We need the port side of an open-frame underwater vehicle, 12 a year. It ties deck to floor, guards the flank, and crew grab it with gloves. Datum: ground under mid-length; x forward, z up, mm.

- Deck, 20 thick, underside z 480: M6 at z 490, x −708, −658, ±350, ±175, 0, 640, 725.
- Floor: M6 at z 62, x −708, −575, ±350, ±175, 0, 575, 755.
- Lifting beam, 127 × 19.05, top at z 480, centred on x 0: its end reaches 10 past our inner face and brings 3.4 kN upward.
- Bow beam's shoe: M8 at z 36, x 505, 610, 715.
- Boom bracket: M8 at (678, 434), (708, 434), (750, 250). Lamp: M6 at (707, 330), (707, 386).
- Thruster jets at x ±495, 200 wide, cross our plane from about z 50 to 520.
- Foam float on the deck: its flank is 5 inboard of our inner face, from z 500 to about 660, cut away at x ±495 for the thrusters.

Sea water, knocks against the boat.

The plate takes knocks and sea water and should add no weight in water, so I rout it from 20 mm HDPE, which is slightly lighter than water and needs no coating.

The lifting beam's end sits in a blind mortise, 11 deep, in the inner face. It bears over 127 × 10 mm: 3400/1270 = 2.7 MPa, easy for HDPE, and 9 mm of plate still covers it. The mortise is 143 long with 8 mm corners, so the cutter's radii stay clear of the beam's square ends.

One large window lets out all but the lowest edge of the jets, with an arch of 118 mm radius at each thruster. The arches reach z 600. Under a straight top edge at 637 only 37 mm would remain, so the edge rises in a hump to 705 over each.

Three slots, 142 × 50, will take a gloved hand only once the float has a recess behind each. It has none yet: its plain flank is 5 mm behind the plate, so fingers go in only 25 mm and can't close behind it. So I ask the float's designer to cut the foam back by 45 mm behind each slot, 150 mm long and from z 540 to 640, and this must be settled before plate and float are made. That gives the fingers 5 + 45 = 50 mm behind the 47 mm bar over the slot. For both sides that is 4 litres of foam and about 3 kg of lift, so I also ask for flooded pockets that are 4 litres smaller in all, and placed so that the vehicle stays level. All outer and window edges are rounded to 4 mm for hands and cables.

The part in build123d (millimetres):

```python
"""Side plate left, the port one. X is forward and Y is the height above ground, the brief's z.
Z points inboard: the outer face is z = 0, the inner face z = 20."""

import math
from build123d import *

LENGTH = 1584
WIDTH = 940
PLATE = 20                                  # side plates, deck, floor, boom brackets
HALF, INSIDE = LENGTH / 2, WIDTH / 2 - PLATE
FLOOR_Z, DECK_Z = 52, 480                   # undersides
SIDE_TOP, HUMP_TOP, HUMP_HALF, EDGE_R = 637, 705, 170, 4
SLOT_Z, SLOT_PITCH, SLOT_SIZE = 565, 218, (142, 50)
ARCH_Z, ARCH_R = 482, 118
WINDOW = [(-615, 78, 30), (650, 78, 120), (650, 400, 60), (605, 490, 0), (385, 490, 0), (368, 452, 12), (-368, 452, 12),
          (-385, 490, 0), (-605, 490, 0), (-628, 450, 20), (-688, 390, 30), (-688, 148, 30)]
DECK_SCREW_X = (-708, -658, -350, -175, 0, 175, 350, 640, 725)
FLOOR_SCREW_X = (-708, -575, -350, -175, 0, 175, 350, 575, 755)
BEAM_T = 19.05
BOW_BEAM = (63.5, 31.75)
TENON, MORTISE_DEPTH, MORTISE_H, MORTISE_R = 10, 11, 19.5, 8     # each end of the lifting beam lies in a blind mortise of a side plate
SHOE_SCREW_X = (505, 610, 715)
LIFT_X = 495
LAMP_HOLES = 28
POST_LAMP = (715, 358)
BOOM_BOLTS = [(678, 434), (708, 434), (750, 250)]
CLEAR = {2: 2.4, 2.5: 2.9, 3: 3.4, 4: 4.5, 5: 5.5, 6: 6.6, 8: 9, 10: 11}
UP = (0, 0, 1)
DOWN = (0, 0, -1)


def frame(at, z=UP, x=None):
    return Plane(origin=at, x_dir=x, z_dir=z).location


def plain(at, along, d, depth, **more):
    """A drilled hole; more: blind, ream, seat (a counterbore's diameter and depth), sink (a countersink's diameter)."""
    return dict(at=tuple(at), along=tuple(along), d=d, depth=depth, **more)


def clear(at, along, m, depth, **more):
    return plain(at, along, CLEAR[m], depth, **more)


def pilot(hole):
    """Diameter and full depth of the drill for a hole."""
    if "pitch" not in hole:
        return hole["d"], hole["depth"]
    return round(hole["d"] - hole["pitch"] + 0.001, 2 if hole["d"] <= 3 else 1), hole["depth"] + 2.5 * hole["pitch"] * hole["blind"]


def drill(holes):
    """Cuts holes into the part that is being built; a blind one ends in the drill's point."""
    tools = []
    for h in holes:
        (core, deep), r, lead = pilot(h), h["d"] / 2, 0.5
        mouth = [(r, -lead)]
        if "sink" in h:
            mouth = [(h["sink"] / 2, -lead), (h["sink"] / 2, 0), (r, h["sink"] / 2 - r)]
        if "seat" in h:
            mouth = [(h["seat"][0] / 2, -lead), (h["seat"][0] / 2, h["seat"][1]), (r, h["seat"][1])]
        end = [(core / 2, h["depth"]), (core / 2, deep)] if deep > h["depth"] else []
        points = [(0, -lead), *mouth, (r, h["depth"]), *end, (0, deep + 0.3 * core * h.get("blind", False))]
        tools.append(frame(h["at"], h["along"]) * Solid.revolve(Face(Wire.make_polygon([(a, 0, b) for a, b in points])), 360, Axis.Z))
    with Locations(Location()):
        add(tools, mode=Mode.SUBTRACT)


def shape(points, plane=Plane.XY):
    """A face through points (u, v) or (u, v, corner radius)."""
    with BuildSketch() as s:
        Polygon(*[p[:2] for p in points], align=None)
        for p in points:
            if len(p) > 2 and p[2]:
                fillet(s.vertices().sort_by_distance((p[0], p[1], 0))[0], p[2])
    return plane * s.sketch.faces()[0]


def box(x0, x1, y0, y1, r=0):
    return [(x0, y0, r), (x1, y0, r), (x1, y1, r), (x0, y1, r)]


def prism(points, z0, z1, mode=Mode.ADD):
    extrude(shape(points, Plane.XY.offset(z0)), z1 - z0, dir=UP, mode=mode)


LIFT_BEAM = (127, 2 * (INSIDE + TENON), BEAM_T)     # it bears the deck, and the side plates hang on its ends
POST_LAMP_SCREWS = [(POST_LAMP[0] - 8, POST_LAMP[1] + z) for z in (-LAMP_HOLES, LAMP_HOLES)]
FRAME_SCREWS = [(x, DECK_Z + PLATE / 2) for x in DECK_SCREW_X] + [(x, FLOOR_Z + PLATE / 2) for x in FLOOR_SCREW_X]
SHOE_SCREWS = [(x, FLOOR_Z - BOW_BEAM[1] / 2) for x in SHOE_SCREW_X]
SIDE_HOLES = ([clear((x, z, PLATE), DOWN, 6, PLATE) for x, z in FRAME_SCREWS + POST_LAMP_SCREWS] + [clear((x, z, PLATE), DOWN, 8, PLATE) for x, z in BOOM_BOLTS]
              + [plain((x, z, PLATE), DOWN, 8.4, PLATE) for x, z in SHOE_SCREWS])
MORTISE_HALF = LIFT_BEAM[0] / 2 + MORTISE_R
MORTISE = box(-MORTISE_HALF, MORTISE_HALF, DECK_Z - MORTISE_H, DECK_Z, MORTISE_R)


def make_side_plate():
    """The starboard plate; its inner face is z = 0."""
    with BuildPart() as p:
        with BuildSketch() as s:
            add(shape([(-HALF + 50, 0, 25), (HALF - 50, 0, 25), (HALF, 50, 25), (HALF, SIDE_TOP - 65, 25), (HALF - 65, SIDE_TOP, 25),
                       (-HALF + 65, SIDE_TOP, 25), (-HALF, SIDE_TOP - 65, 25), (-HALF, 50, 25)]))
            for x in (-LIFT_X, LIFT_X):
                with BuildLine():
                    hump = ThreePointArc((x + HUMP_HALF, SIDE_TOP), (x, HUMP_TOP), (x - HUMP_HALF, SIDE_TOP))
                    Line(hump @ 1, hump @ 0)
                make_face()
            fillet([v for v in s.vertices() if abs(abs(abs(v.X) - LIFT_X) - HUMP_HALF) < 0.01], 50)
            with BuildSketch(mode=Mode.SUBTRACT) as window:
                add(shape(WINDOW))
                with Locations((-LIFT_X, ARCH_Z), (LIFT_X, ARCH_Z)):
                    Circle(ARCH_R)
                fillet([v for v in window.vertices() if abs(math.hypot(abs(v.X) - LIFT_X, v.Y - ARCH_Z) - ARCH_R) < 0.01 and v.Y < ARCH_Z - 1], 20)
            with Locations(*[(k * SLOT_PITCH, SLOT_Z) for k in (-1, 0, 1)]):
                SlotOverall(*SLOT_SIZE, mode=Mode.SUBTRACT)
        extrude(amount=PLATE)
        fillet(p.edges().filter_by(Axis.Z, reverse=True), EDGE_R)
        prism(MORTISE, 0, MORTISE_DEPTH, Mode.SUBTRACT)
        drill(SIDE_HOLES)
    return p.part


with BuildPart() as p:
    add(make_side_plate())
    mirror(about=Plane.XY.offset(PLATE / 2), mode=Mode.REPLACE)

result = p.part
```
